Each motor of a small drone sits on a round metal pad, 17.4 mm across and 3 mm thick. A landing foot goes under it. Take the pad's underside as datum.

- The pad has a 4.7 mm centre hole. A clip on the motor's shaft turns in its top 1.2 mm and mustn't be touched.
- Four M2 cap screws come up from below through foot and pad into the motor, on either a 9 or a 12 mm circle. Their heads are 3.8 mm wide and 2 mm high, and mustn't touch the ground.
- Other screw heads stand 1.4 mm below the plate nearby and must also stay off the ground.
- The foot must stay in place before any motor is fitted.
- A hard landing puts 55 N on one foot.
- 8,000 a year.

TPU cushions the landing and lets the foot hold itself by a press fit. At 8,000 a year it is injection moulded in a two-plate tool.

The foot is 4 mm high, which keeps the neighbouring screw heads 2.6 mm off the ground. A 4.9 mm plug presses into the 4.7 mm hole. It is 1.5 mm long, so the upper half of the hole stays free for the clip. The plug only has to hold until the motor screws clamp the foot.

Four radial slots, 2.3 mm wide, accept screws on either circle. Pockets 4 mm wide and 2.3 mm deep sink the heads 0.3 mm inside the sole and leave 1.7 mm of material under them. That soft layer can settle, so the screws need retightening.

The sole is 15.8 mm across. Less the pockets, about 118 mm² carries 55 N at 0.5 MPa.

The part in build123d (millimetres):

```python
"""Foot, plug up: z = 0 is the sole on the ground, and the pad's underside (the datum) is at z = 4."""

from build123d import *

FOOT_H = 4
LEAD_IN = 0.3  # chamfer on the plug's tip
PAD_HOLE = 4.7
MOTOR_CIRCLES = (9, 12)
GRIP = 0.1  # a side: the plug is this much oversize in the pad's hole
FOOT_D, FOOT_SOLE_D, FOOT_RIM_H, FOOT_BLEND = 17.4, 15.8, 2.5, 2
PLUG_D, PLUG_H = PAD_HOLE + 2 * GRIP, 1.5  # presses into the pad, and leaves 1.5 mm for the clip on the motor's shaft
FOOT_HOLE, FOOT_POCKET, FOOT_POCKET_H = 2.3, 4, 2.3  # sinks the motor's ISO 4762 M2 heads 0.3 into the sole
FOOT_NOTCH_H = 1.2  # where each pocket runs out through the rim


def outline(points):
    """A face on XY that looks up, whichever way round its corners are listed."""
    face = Face(Wire.make_polygon([Vector(p) for p in points]))
    return face if face.normal_at().Z > 0 else -face


def nearest(shape, *points):
    return [shape.vertices().sort_by_distance(Vector(p))[0] for p in points]


mean, play = sum(MOTOR_CIRCLES) / 4, (MOTOR_CIRCLES[1] - MOTOR_CIRCLES[0]) / 2
knee = (FOOT_D / 2, FOOT_H - FOOT_RIM_H)
with BuildPart() as foot:
    with BuildSketch(Plane.XZ) as section:
        add(outline([(0, 0), (FOOT_SOLE_D / 2, 0), knee, (FOOT_D / 2, FOOT_H), (PLUG_D / 2, FOOT_H),
                     (PLUG_D / 2, FOOT_H + PLUG_H - LEAD_IN), (PLUG_D / 2 - LEAD_IN, FOOT_H + PLUG_H), (0, FOOT_H + PLUG_H)]))
        fillet(nearest(section.sketch_local, knee), FOOT_BLEND)
    revolve(axis=Axis.Z)
    for width, high in ((FOOT_HOLE, FOOT_H), (FOOT_POCKET, FOOT_POCKET_H)):
        with BuildSketch(), PolarLocations(mean, 4):
            SlotCenterToCenter(play, width)
        extrude(amount=high, mode=Mode.SUBTRACT)
    with BuildSketch(), PolarLocations(FOOT_D / 2, 4):
        Rectangle(FOOT_D - MOTOR_CIRCLES[1], FOOT_POCKET)
    extrude(amount=FOOT_NOTCH_H, mode=Mode.SUBTRACT)

result = foot.part
```
